- Holds a soft cuff round a patient's upper arm and passes the elbow drive's reaction into the machine.
- Datum: the cuff's centre, seen along the arm. The cuff is 88 mm across outside.
- It slides along a 10 × 20 mm aluminium bar that runs parallel to the arm, 68 to 78 mm behind the datum and 24 to 44 mm below it. The physio sets and locks it by hand.
- A strap ring of 3 mm wire hooks in 48 mm behind and 2 mm below the datum.
- The forearm folds up on the front side, to 60 mm from the datum. That side must stay soft.
- A housing sweeps past 16 mm behind the bar.
- A 20 × 35 mm steel tube runs parallel to the bar and above it, 63 to 83 mm behind the datum, from 18.5 mm below it to 16.5 mm above.
- Force: 120 N across the arm, briefly 200 N.
- 300 a year.

Cradle, ring hook and sliding sleeve can all share one section along the arm. An extrusion gives that section in one go: 52 mm is sawn off, and only a thread remains to be cut.

Toward the front, a tongue runs under the arm, thinning from about 5 mm to 3 mm, and ends 18 mm past the cuff's centre. Foam and strap do the rest, so the folding forearm meets nothing hard.

The sleeve has 0.15 mm of play all round the bar. Its back wall is thickened to 6 mm for an M6 thumb screw, which leaves about 10 mm for the screw's head before the housing. Between cradle and sleeve the section is hollow, with walls of 3 to 5 mm; the closed cell resists the twist of a force that acts above the bar. The ring's slot is 3.4 mm wide and opens toward the cuff, against the strap's pull.

CAD program (FreeCAD, mm):

```python
"""Cuff saddle. Cut from an extrusion: a tongue under the arm, a back behind it with a hook for the strap's ring, and a sleeve round the bar, which is called the bracket here. Nothing rigid stands on the side to which the forearm folds.
x runs along the arm, y to the back and z up. The cuff's centre is not the origin: it lies at y = 14, z = 1."""

import math
import FreeCAD as App
import Part
from FreeCAD import Vector

LINK_Y = 87
HANGER_T = 8
LINK_BAR = (10, 25)
CUFF_R = 44
CUFF_AXIS = (14, 1)
SADDLE_W, SADDLE_SEAT, SADDLE_WALL, SADDLE_BOSS, SADDLE_PLAY, SADDLE_TOP = 52, 8, 3, 6, 0.15, 6
TONGUE_AXIS, TONGUE_R, TONGUE_TIP, RING_SEAT = (18, -3), 45, -4, (62, -1)
BRACKET_T = LINK_BAR[0]
BRACKET_Z = (-43, -23)
HANGER_Y = LINK_Y - LINK_BAR[0] / 2 - HANGER_T
BRACKET_Y = HANGER_Y + HANGER_T
BRACKET_MID = sum(BRACKET_Z) / 2
RING_WIRE = 3
X = Vector(1, 0, 0)
Y = Vector(0, 1, 0)
Z = Vector(0, 0, 1)


def at(y, z):
    """A point of the profile, on the saddle's low x side."""
    return Vector(-SADDLE_W / 2, y, z)


def line(a, b):
    return Part.LineSegment(a, b).toShape()


def arc(a, b, c):
    return Part.Arc(a, b, c).toShape()


def extruded(edges):
    """A closed profile, drawn out over the saddle's width."""
    return Part.Face(Part.Wire(edges)).extrude(X * SADDLE_W)


RING_WAY = Vector(0, -1, -1).normalize()  # the way out of the ring's hook, against the strap's pull

low, high = BRACKET_Z[0] - SADDLE_PLAY, BRACKET_Z[1] + SADDLE_PLAY
near, far = BRACKET_Y - SADDLE_PLAY, BRACKET_Y + BRACKET_T + SADDLE_PLAY
root, foot, back = TONGUE_AXIS[0], TONGUE_AXIS[1] - TONGUE_R, CUFF_AXIS[0] + CUFF_R + SADDLE_SEAT
cuff = at(*CUFF_AXIS)

# The hollow between the cuff and the sleeve, drawn from the centres of its rounded corners
radius = 1.5
hollow_r = CUFF_R + SADDLE_WALL + 1
bottom, top, right = foot + SADDLE_WALL + radius, high - radius, near - SADDLE_WALL - radius
lower = at(CUFF_AXIS[0] + math.sqrt((hollow_r + radius) ** 2 - (bottom - CUFF_AXIS[1]) ** 2), bottom)
upper = at(CUFF_AXIS[0] + math.sqrt((hollow_r + radius) ** 2 - (top - CUFF_AXIS[1]) ** 2), top)
lower_in = (cuff - lower).normalize()
upper_in = (cuff - upper).normalize()
corners = [
    (lower, lower_in, Z * -1),
    (at(right, bottom), Z * -1, Y),
    (at(right, top), Y, Z),
    (upper, Z, upper_in),
]
edges = []
for i, (centre, a, b) in enumerate(corners):
    end = centre + b * radius
    edges.append(arc(centre + a * radius, centre + (a + b).normalize() * radius, end))
    if i < 3:
        following, way, _ = corners[i + 1]
        edges.append(line(end, following + way * radius))
edges.append(arc(upper + upper_in * radius,
                 cuff - (upper_in + lower_in).normalize() * hollow_r,
                 lower + lower_in * radius))
hollow = extruded(edges)


def under(y):
    """The point of the tongue's underside at y."""
    return at(y, TONGUE_AXIS[1] - math.sqrt(TONGUE_R ** 2 - (y - TONGUE_AXIS[0]) ** 2))


points = [
    at(root, foot),
    at(far + SADDLE_BOSS, foot),
    at(far + SADDLE_BOSS, high + SADDLE_WALL),
    at(back, high + SADDLE_WALL),
    at(back, SADDLE_TOP),
    at(TONGUE_TIP, SADDLE_TOP),
    under(TONGUE_TIP),
]
saddle = extruded([line(a, b) for a, b in zip(points, points[1:])]
                  + [arc(points[-1], under((TONGUE_TIP + root) / 2), points[0])])
for point, r in zip(points[1:5], (2, 2, 4, 3)):
    middle = point + X * (SADDLE_W / 2)
    saddle = saddle.makeFillet(r, [e for e in saddle.Edges if (e.CenterOfMass - middle).Length < 0.01])

saddle = saddle.cut(Part.makeCylinder(CUFF_R, SADDLE_W, cuff, X))

# The ring's hook, open to the cuff
seat = at(*RING_SEAT)
slot_r = (RING_WIRE + 0.4) / 2
side = Vector(0, 1, -1).normalize() * slot_r
mouth = seat + RING_WAY * (4 * RING_WIRE)
saddle = saddle.cut(extruded([
    arc(seat + side, seat - RING_WAY * slot_r, seat - side),
    line(seat - side, mouth - side),
    line(mouth - side, mouth + side),
    line(mouth + side, seat + side),
]))

saddle = saddle.cut(Part.makeBox(SADDLE_W, far - near, high - low, at(near, low)))
saddle = saddle.cut(hollow)
saddle = saddle.cut(Part.makeCylinder(6 / 2, SADDLE_BOSS, Vector(0, far, BRACKET_MID), Y))

result = saddle.removeSplitter()
Part.show(result)
```
